Two small gears turn the fruit-catching fingers of a picking head in opposite directions. We need the bearing that holds both gear shafts next to the fingers.

The shafts are 8 mm stainless steel, parallel, 14 mm apart. Take the point midway between them as datum. Your part sits in a pocket of a printed plastic case, whose walls stand 19.5 mm to the left and 17.5 mm to the right, with a shelf 10 mm below and a roof 12.2 mm above. Along the shafts there are 5.5 mm between the finger hubs and the gear faces. Case and motor close the pocket, so nothing else need hold the part.

The shafts turn 77 degrees and back for every fruit. If one finger jams, the teeth push a shaft sideways with 380 N. Juice and dust get in, and grease must stay away from fruit. Make it for 20 a year.

Dry running beside fruit calls for a plastic bearing, and acetal works well on stainless steel. One plate for both shafts also fixes their distance, which the gear mesh depends on; two loose bushes would leave that to the printed case.

The plate is 5 mm thick, which leaves 0.5 mm in all between hubs and gears. On an 8 mm shaft, the jam load gives 380/(8 x 5) = 9.5 MPa even if this bearing takes all of it, and acetal bears that.

Outside it follows the pocket: 36.7 x 21.9 mm, with 0.15 mm at each side and 0.3 mm under the roof. It stands on the shelf, and its shape stops it from turning, so it needs no screws. The corners are rounded 1.5 mm.

The outline is laser-cut from sheet planed to 5 mm, within 0.1 mm: as extruded, acetal sheet can be over half a millimetre too thick, and the plate would then jam between hubs and gears. Both bores are then reamed to 8.1 mm, because a laser leaves plastic holes tapered. Between them remain 5.9 mm of material.

CAD program (FreeCAD, mm):

```python
"""Pivot plate. Bearing for both pinions, next to the fingers; it stands on the gear case's shelf. Drawn lying flat, midway between the shafts: y points to the roof, z along the shafts."""

import FreeCAD as App
import Part
from FreeCAD import Vector

SIDES = (-1, 1)
FINGER_X = 7
PIVOT_BORE = 8.1
PIVOT_PLATE_T = 5
GEAR_ROOM = (-19.5, 17.5, -10, 12.2)


left, right, shelf, roof = GEAR_ROOM
x0, x1 = left + 0.15, right - 0.15
y0, y1 = shelf, roof - 0.3

plate = Part.makeBox(x1 - x0, y1 - y0, PIVOT_PLATE_T, Vector(x0, y0, 0))
corners = [e for e in plate.Edges if e.BoundBox.ZLength > PIVOT_PLATE_T / 2]
plate = plate.makeFillet(1.5, corners)

for s in SIDES:
    plate = plate.cut(Part.makeCylinder(PIVOT_BORE / 2, PIVOT_PLATE_T, Vector(s * FINGER_X, 0, 0)))

result = plate
Part.show(result)
```
